Under the fixed bearing housing of a mast swivel, a bracket must hold a floating brake caliper over a 254 mm disc that turns with the mast. The housing's end face is 132 mm across, with four M6 threads on a 114 mm circle at 45° to the caliper's centreline, a 95 mm seal and a 75 mm shaft through the middle. From 11 mm below that face the shaft widens to a 125 mm flange, which turns with the mast. The caliper hangs on two M8 screws 142 mm from the axis and 74 mm apart, its 52 mm spring pot passes up through the bracket's plane at 125 mm, and it ends at 155 mm; a 20 mm stop pin with an M10 screw stands 86 mm from the axis, 10° off the centreline. The brake gives 82 N·m, indoors, and ten brackets are needed a year.

All the interfaces lie in one plane, so one flat plate does the job: 8 mm S355, laser-cut, then countersunk, drilled and tapped.

A 132 mm ring matches the housing's face. Its 88 mm bore clears the shaft by 6.5 mm all round, yet overlaps the 95 mm seal and so keeps it in. From the ring an 80 mm neck widens to a 98 mm fork, which ends at 157 mm, just past the caliper.

The fork's slot is 54 mm wide and open at the end. It leaves 1 mm round the spring pot, so the caliper can float, and two prongs 22 mm wide, each with an M8 thread. The four M6 holes are countersunk on the side away from the housing, so no head stands in the 3 mm gap between the plate and the shaft's turning flange. An 11 mm hole takes the stop pin's screw.

CAD program (CadQuery, mm):

```python
"""Brake bracket. The swivel's, drawn with its underside up: the housing's face lies on z = 0, and the caliper's centreline along x.

Seen from this side, the stop pin stands 10 degrees clockwise of that centreline.
"""

import math
import cadquery as cq

CLEAR = {5: 5.5, 6: 6.6, 8: 9, 10: 11, 12: 13.5, 16: 17.5, 20: 24}  # clearance holes
COLLAR_D = 132
END_CIRCLE = 114
DISC_D = 254
BRACKET_T, BRACKET_BORE, BRACKET_NECK = 8, 88, 80
BRAKE_W, BRAKE_OUT, BRAKE_HOLES, BRAKE_POT_D = 94, 28, (15, 37), 52  # 900 N: 80 N m at the swivel
POT_X = -2
SWIVEL_CALIPER_HEADING = -10
STOP_R = 86


def polar(r, degrees):
    return (r * math.cos(math.radians(degrees)), r * math.sin(math.radians(degrees)))


def caliper_holes():
    return [(DISC_D / 2 + BRAKE_HOLES[0], side * BRAKE_HOLES[1]) for side in (1, -1)]


def caliper_fork():
    """A bracket's ring, and the fork that carries its caliper."""
    neck, wide, tip = BRACKET_NECK / 2, BRAKE_W / 2 + 2, DISC_D / 2 + BRAKE_OUT + 2
    flare = STOP_R - 2 * (wide - neck)
    collar = cq.Workplane("XY").circle(COLLAR_D / 2).extrude(BRACKET_T)
    pot = (  # the caliper's pot slides in here
        cq.Workplane("XY")
        .center(DISC_D / 2 + POT_X + BRAKE_POT_D / 2, 0)
        .slot2D(2 * BRAKE_POT_D + 2, BRAKE_POT_D + 2)
        .extrude(BRACKET_T)
    )
    return (
        cq.Workplane("XY")
        .polyline([(0, -neck), (flare, -neck), (STOP_R, -wide), (tip, -wide), (tip, wide), (STOP_R, wide), (flare, neck), (0, neck)])
        .close()
        .extrude(BRACKET_T)
        .edges("|Z and >X")
        .fillet(6)
        .union(collar)
        .cut(pot)
    )


bracket = (
    caliper_fork()
    .faces(">Z")
    .workplane(origin=(0, 0, BRACKET_T))
    .tag("top")
    .hole(BRACKET_BORE)
    .workplaneFromTagged("top")
    .pushPoints(caliper_holes())
    .hole(8)
    .workplaneFromTagged("top")
    .pushPoints([polar(STOP_R, SWIVEL_CALIPER_HEADING)])
    .hole(CLEAR[10])
    .workplaneFromTagged("top")
    .polarArray(END_CIRCLE / 2, 45, 360, 4)
    .cskHole(CLEAR[6], 2 * 1.12 * 6, 90)  # for ISO 10642 screws
)

result = bracket
```
